Please close the open side of a motor's sheet-metal box, 63 mm wide and 183 mm long. The lid also carries a small circuit board on its outer face.

Datum: the box's front edge, x to the rear, y from the centre line. The lid rests on a gear case with M2.5 threads at x 30 and 44, y ±26.5. A side cover inside the box offers M2.5 nuts at x 126 and 174, y -24.5. A sensor bracket, 28 mm wide, lies in the lid's plane up to x 4.6.

The board is centred at x 71, with holes for M2.5 at ±19.5 lengthwise and ±10 across, and must stand at least 2 mm off the lid. Three leads go from it into the box near x 137, in a grommet for a 12 mm hole in 1.2 mm sheet. A cover over the board needs two M2.5 threads at x 161.5, y ±26.5.

Loads are a hand's push. 400 a year, for a clean room.

A flat plate does the job, so nothing is folded. It is cut by laser from 1.2 mm 5052, the thickness that the grommet takes, and powder coated black.

Thin sheet holds no useful thread. The board's four standoffs and the cover's two nuts are therefore of the self-clinching kind, pressed into 4.2 mm holes. Standoffs 4 mm long, pressed in from behind, leave 2.8 mm under the board.

Plain 2.9 mm holes take the screws into the gear case and the side cover's nuts. The four at the front also hold the board's cover, so one set of screws fixes both.

At the front edge a notch, 29.6 mm wide and 5.4 mm deep, passes round the sensor bracket with 0.8 mm to spare. A shallower step, 42 mm wide, lies ahead of it. The two rear corners are chamfered by 1.5 mm so that no sharp point meets a hand.

The part in CadQuery (millimetres):

```python
"""Closing plate. z = 0 is the outer face, which carries the board; z runs into the box."""

import math
import cadquery as cq

CLEAR = {2: 2.4, 2.5: 2.9, 3: 3.4, 4: 4.5, 5: 5.5}
CLINCH_HOLE = 4.2
HOUSING_W = 60.6
SHEET = 1.2
SEAM = 0.4
BOX_W = HOUSING_W + 2 * SHEET  # its depth is the same
BOX_AT = 48
BOX_END = 231
BOX_L = BOX_END - BOX_AT
SIDE_SCREW_Z, SIDE_SCREW_Y = (174, 222), -24.5
PLATE_CHAMFER = 1.5
PLATE_NOTCH_W, PLATE_NOTCH_L = 42, 2.3
HAT_SCREW_Y = 26.5
HAT_FRONT_Z, HAT_REAR_Z = (78, 92), 209.5
GROMMET_Z, GROMMET_HOLE = 185, 12  # the sensor board's plug passes through it
BRACKET_W = 28
BRACKET_END = 52.6
BOARD_Z = 119
BOARD_HOLES = [(x, y) for x in (-19.5, 19.5) for y in (-10, 10)]


def chamfered(corners):
    """An outline from corners (u, v) and (u, v, chamfer)."""
    points = []
    for k, (u, v, *size) in enumerate(corners):
        if not size:
            points.append((u, v))
            continue
        for other in (corners[k - 1], corners[(k + 1) % len(corners)]):
            share = size[0] / math.dist((u, v), other[:2])
            points.append((u + (other[0] - u) * share, v + (other[1] - v) * share))
    return points


PLATE_HALF = [(BRACKET_END + 2 * SEAM - BOX_AT, BRACKET_W / 2 + 2 * SEAM), (PLATE_NOTCH_L, BRACKET_W / 2 + 2 * SEAM),
              (PLATE_NOTCH_L, PLATE_NOTCH_W / 2), (0, PLATE_NOTCH_W / 2), (0, BOX_W / 2), (BOX_L, BOX_W / 2, PLATE_CHAMFER)]
PLATE_OUTLINE = chamfered([(x, -y, *size) for x, y, *size in PLATE_HALF] + PLATE_HALF[::-1])
PLATE_NUTS = [(HAT_REAR_Z, y) for y in (-HAT_SCREW_Y, HAT_SCREW_Y)]
PLATE_STANDOFFS = [(BOARD_Z + z, y) for z, y in BOARD_HOLES]
PLATE_SCREWS = [(z, y) for z in HAT_FRONT_Z for y in (-HAT_SCREW_Y, HAT_SCREW_Y)] + [(z, SIDE_SCREW_Y) for z in SIDE_SCREW_Z]
PLATE_HOLES = [(CLEAR[2.5], PLATE_SCREWS), (CLINCH_HOLE, PLATE_NUTS + PLATE_STANDOFFS), (GROMMET_HOLE, [(GROMMET_Z, 0)])]

plate = cq.Workplane("XY").polyline(PLATE_OUTLINE).close().extrude(SHEET)
for d, places in PLATE_HOLES:
    holes = cq.Workplane("XY").pushPoints([(z - BOX_AT, y) for z, y in places]).circle(d / 2).extrude(SHEET)
    plate = plate.cut(holes)

result = plate
```
